A 49 kg reception robot, moving at up to 1.2 m/s, needs a lower rim that door frames and shoes will scuff. Datum: the floor, midway between the drive wheels; -y is forward, sizes in mm.

It hangs under a steel plate whose lower face is 66 high, with M4 threads at (±62, -254), (±222, -116), (±222, 102) and (±92, 225). A cover starts above it at 65, reaching 280 to the sides and rear and 295 to the front. Leave room for wheels 140 across and 44 wide at x ±220, and for 50 mm castors with 18 trail, swivelling at (±105, -197) and (±115, 176). Five stair sensors, 24 wide, look out at 56 to 64 high: one ahead, the others 42 degrees either side of front and rear. A dock panel 160 wide fills the rear from 44 up. A light strip 6 wide, 524 x 538 outside and centred on y -7, is bonded underneath. 600 a year.

Door frames and shoes call for a tough skin, so the rim is injection moulded in PC-ABS with 3 mm walls, then painted. At 600 a year one mould replaces a ring of joined segments.

Its side flares outwards as it rises, which lets it leave the mould without added draft and brings its top edge out to the cover above. It ends at 64.6 mm, a gap of 0.4 mm. An inward floor, 36 mm above the ground, stiffens the rim and gives the light strip its bonding face; the middle stays open for the parts of the chassis that come out downwards.

Round cuts of 90 mm let the castors swivel, and slots of 52 x 144 mm let a wheel drop out. Eight sunk bosses rise to the steel plate, so the screws clamp against it and their heads stay out of sight. Their 5.5 mm holes leave play for M4 screws on so large a moulding. Windows for the five sensors and the notch for the dock panel open upwards, so the mould needs no side cores.

The part in build123d (millimetres):

```python
"""Bumper."""

import math
from bisect import bisect
from collections import namedtuple
from functools import cache
from itertools import accumulate
from build123d import *

WALL = 2.5
BIG_WALL = 3.0
SEAM = 0.4
CLEAR = {3: 3.4, 4: 4.5, 5: 5.5, 6: 6.6}  # clearance holes
PLATE_Z = 66
WHEEL_D = 140
WHEEL_W = 44
TRACK = 440
CASTORS = [(s * x, y) for x, y in ((105, -197), (115, 176)) for s in (1, -1)]
CASTOR_D = 50
CASTOR_TRAIL = 18
BASE_SEAM = 65
BUMPER_Z = 36
BUMPER = [(30, 261, -276, 261, 2, 0), (50, 274, -289, 274, 2, 0), (72, 282, -297, 282, 2, 0)]
BUMPER_SCREWS = [(s * x, y) for s in (1, -1) for x, y in ((62, -254), (222, -116), (222, 102), (92, 225))]
SENSOR_ANGLES = (-90, -48, -132, 48, 132)
SENSOR_W = 24
SENSOR_Z = 56
DOCK_W = 160
DOCK_Z = (44, 111)
UP = (0, 0, 1)
DOWN = (0, 0, -1)
FRONT = (0, -1, 0)
SIDES = (1, -1)


def sin(degrees):
    return math.sin(math.radians(degrees))


def cos(degrees):
    return math.cos(math.radians(degrees))


def tan(degrees):
    return math.tan(math.radians(degrees))


def section(x, y0, y1, z0, z1, n, mid, slope):
    """The outline across X at x: y0 to y1 wide at height mid, z0 to z1 high. n: 2 an ellipse, 3 full; (above, below). Both halves lean in from mid by slope."""
    y, half, edges = (y0 + y1) / 2, (y1 - y0) / 2, []
    for high, power in zip((z1 - mid, z0 - mid), n):
        lean = min(slope * abs(high), 0.6 * half)
        turns = [k * math.pi / 400 for k in range(401)]
        rise = [abs(math.sin(t)) ** (2 / power) if 0 < k < 400 else 0 for k, t in enumerate(turns)]
        fine = [(y + (half - lean * r) * math.copysign(abs(math.cos(t)) ** (2 / power), math.cos(t)), mid + high * r) for t, r in zip(turns, rise)]
        run = [0, *accumulate(math.dist(a, b) for a, b in zip(fine, fine[1:]))]
        spots = [(bisect(run, s := run[-1] * k / 12) - 1, s) for k in range(1, 12)]
        points = [fine[0], *([a + (b - a) * (s - run[i]) / (run[i + 1] - run[i]) for a, b in zip(fine[i], fine[i + 1])] for i, s in spots), fine[-1]]
        ways = [Vector(0, -lean, way * high).normalized() * (run[-1] / 12) for way in (1, -1)]
        edges.append(Edge.make_spline([Vector(x, *p) for p in points], ways, parameters=list(range(13)), scale=False))
    return Wire(edges)


def domed(row, depth):
    """Rows that close an end over depth."""
    x, y0, y1, z0, z1, n, mid = row
    return [(x + depth * (1 - math.sqrt(1 - f * f)), y0 * f, y1 * f, mid + (z0 - mid) * f, mid + (z1 - mid) * f, n, mid) for f in (0.12, 0.2, 0.3, 0.4, 0.5, 0.6, 0.7, 0.8, 0.87, 0.93, 0.97, 0.99, 1)]


def even(rows):
    """Rows at even steps, on curves that pass through the given ones and never overshoot them."""
    flat = [(*r[:5], *(r[5] if isinstance(r[5], tuple) else (r[5], r[5])), r[6]) for r in rows]
    steps = [math.hypot(b[0] - a[0], max(abs(v - u) for u, v in zip(a[1:5], b[1:5]))) for a, b in zip(flat, flat[1:])]
    rates = [[(v - u) / h for u, v in zip(a, b)] for a, b, h in zip(flat, flat[1:], steps)]
    slopes = [rates[0], *([2 * p * q / (p + q) if p * q > 0 else 0 for p, q in zip(a, b)] for a, b in zip(rates, rates[1:])), rates[-1]]
    out, count = [], min(max(round(sum(steps) / 15), 8), 28)
    for i in range(count):
        s, k = i * sum(steps) / (count - 1), 0
        while k < len(steps) - 1 and s > steps[k]:
            s, k = s - steps[k], k + 1
        t, h = s / steps[k], steps[k]
        r = [(1 + 2 * t) * (1 - t) ** 2 * a + t * (1 - t) ** 2 * h * p + t * t * (3 - 2 * t) * b + t * t * (t - 1) * h * q for a, b, p, q in zip(flat[k], flat[k + 1], slopes[k], slopes[k + 1])]
        out.append((*r[:5], (r[5], r[6]), r[7]))
    return out


def laid(rows, depth=0.0, start=None, end=None):
    """Even rows, sunk by depth under the skin; start and end: the depths of the domes that close them."""
    rows = [(x, -half, half, z0, z1, n, mid) for x, half, z0, z1, n, mid in rows]
    if start:
        rows = domed(rows[0], start) + rows[1:]
    if end:
        rows = rows[:-1] + domed(rows[-1], -end)[::-1]
    rows, out = even(rows), []
    for k, row in enumerate(rows):
        a, b = rows[max(k - 1, 0)], rows[min(k + 1, len(rows) - 1)]
        leans = [math.atan2((b[i] - a[i]) * way, b[0] - a[0]) for i, way in ((2, 1), (3, -1), (4, 1))]
        shift = depth * sum(map(math.sin, (leans[0], *leans))) / 4
        half, low, high = ((depth - shift * math.sin(lean)) / math.cos(lean) for lean in leans)
        out.append((row[0] + shift, row[1] + half, row[2] - half, row[3] + low, row[4] - high, *row[5:]))
    return out


def body(rows, depth=0.0, draft=1.5, on=Plane.XY, **ends):
    """A smooth solid along X through rows (x, half width, z0, z1, fullness, seam); with depth, what lies so far under its skin."""
    skin = laid(rows, **ends)
    near = [(skin[max(k - 1, 0)], skin[min(k + 1, len(skin) - 1)]) for k in range(len(skin))]
    steep = [min(math.hypot(1, (b[2] - a[2]) / (b[0] - a[0])), 4) for a, b in near]
    return Solid.make_loft([on * section(*r, tan(draft) * s) for r, s in zip(laid(rows, depth, **ends), steep)])


def standing(rows):
    return [(z, half, -rear, -front, n, -seam) for z, half, front, rear, n, seam in rows]


UPRIGHT = Plane((0, 0, 0), x_dir=UP, z_dir=FRONT)


@cache
def bumper_body(depth=0.0):
    return body(standing(BUMPER), depth, 0, UPRIGHT)


def at(point, way=UP, across=None):
    """A place whose z points along way."""
    return Location(Plane(point, x_dir=across, z_dir=way))


def spot(solid, start, way):
    """Where a ray from inside a body leaves it, and the skin's normal there."""
    ray = Axis(start, way)
    return max((hit for face in solid.faces() for hit in face.find_intersection_points(ray)), key=lambda hit: hit[0].dot(ray.direction))


def pin(point, way, d, length, draft=0.0):
    """A round post from point along way, which widens by its draft."""
    on = Plane(point, z_dir=way)
    return Solid.make_cone(d / 2, d / 2 + length * tan(draft), length, on) if draft else Solid.make_cylinder(d / 2, length, on)


def slab(x0, x1, y0, y1, z0, z1):
    return Solid.make_box(x1 - x0, y1 - y0, z1 - z0, Plane((x0, y0, z0)))


def cornered(corners, grow=0.0):
    """An outline through corners (x, y, radius), moved out by grow."""
    face = Face(Wire.make_polygon([c[:2] for c in corners]))
    for x, y, radius in corners:
        if radius:
            face = face.fillet_2d(radius, [face.vertices().sort_by_distance((x, y, 0))[0]])
    return face.outer_wire().offset_2d(grow) if grow else face.outer_wire()


def oblong(across, along, radius, x=0, y=0, grow=0.0):
    return cornered([(x + i * (across / 2 + grow), y + k * (along / 2 + grow), radius + grow) for i, k in ((-1, -1), (1, -1), (1, 1), (-1, 1))])


def prism(outline, on, start, end, grow=0.0, draft=0.0):
    """outline(grow) drawn on a plane from start to end along its normal; it widens toward the end by its draft."""
    first = on.offset(start) * outline(grow)
    if not draft:
        return Solid.extrude(Face(first), on.z_dir * (end - start))
    return Solid.make_loft([first, on.offset(end) * outline(grow + abs(end - start) * tan(draft))], ruled=True)


def well(seat, way, d, length=110, hole=None):
    """A sunk boss for a screw of size d that stands on seat: its counterbore and hole, and its outside."""
    seat, way, bore = Vector(seat), Vector(way), 2 * d + 1.5
    return [pin(seat + way * WALL, way, bore, length, 0.6), pin(seat - way, way, hole or CLEAR[d], WALL + 2)], pin(seat, way, bore + 3.6, length, 0.6)


Moulding = namedtuple("Moulding", "skin room side slides", defaults=[()])  # what the cavity leaves, what the core takes, the cavity's side of the parting, side cores


def sensor_place(angle):
    """Where a floor sensor looks out of the bumper; its x points outward."""
    point, normal = spot(bumper_body(), (0, 0, SENSOR_Z), (cos(angle), sin(angle), 0))
    return at(point, UP, (normal.X, normal.Y, 0))


def dock_notch(start, end):
    return prism(lambda g: oblong(DOCK_W + 1.5, 80, 1, 0, 275, g), Plane.XY, start, end, draft=0.6)


@cache
def bumper():
    wells = [well((x, y, PLATE_Z), DOWN, 4, 34, CLEAR[5]) for x, y in BUMPER_SCREWS]
    with BuildPart() as skin:
        add(bumper_body())
        split(bisect_by=Plane.XY.offset(BUMPER_Z), keep=Keep.TOP)
        add(prism(lambda g: oblong(468, 482, 233, 0, -7, g), Plane.XY, BUMPER_Z + BIG_WALL + 1, BUMPER_Z - 1, draft=3), mode=Mode.SUBTRACT)
        add([pin((x, y, BUMPER_Z + BIG_WALL + 1), DOWN, CASTOR_D + 2 * CASTOR_TRAIL + 4, 5, 3) for x, y in CASTORS], mode=Mode.SUBTRACT)  # room to swivel
        add([prism(lambda g: oblong(WHEEL_W + 8, WHEEL_D + 4, 10, s * TRACK / 2, 0, g), Plane.XY, BUMPER_Z + BIG_WALL + 1, BUMPER_Z - 1, draft=3) for s in SIDES], mode=Mode.SUBTRACT)
        add([cut for cuts, _ in wells for cut in cuts], mode=Mode.SUBTRACT)
    with BuildPart() as room:
        add(bumper_body(BIG_WALL))
        split(bisect_by=Plane.XY.offset(BUMPER_Z + BIG_WALL), keep=Keep.TOP)
        add(slab(-400, 400, -400, 400, BASE_SEAM - SEAM, 100))
        add([outside for _, outside in wells], mode=Mode.SUBTRACT)
        add(dock_notch(DOCK_Z[0] - 1, PLATE_Z))
        add([sensor_place(a) * prism(lambda g: oblong(24, SENSOR_W + 0.6, 1, 0, 0, g), Plane.XY, -0.3, 12, draft=1) for a in SENSOR_ANGLES])
    return Moulding(skin.part, room.part, slab(-400, 400, -400, 400, 0, PLATE_Z + 2))


moulding = bumper()

with BuildPart() as part:
    add(moulding.skin)
    add(moulding.side, mode=Mode.INTERSECT)
    add(moulding.room, mode=Mode.SUBTRACT)
    for slide in moulding.slides:
        add(slide, mode=Mode.SUBTRACT)

result = part.part
```
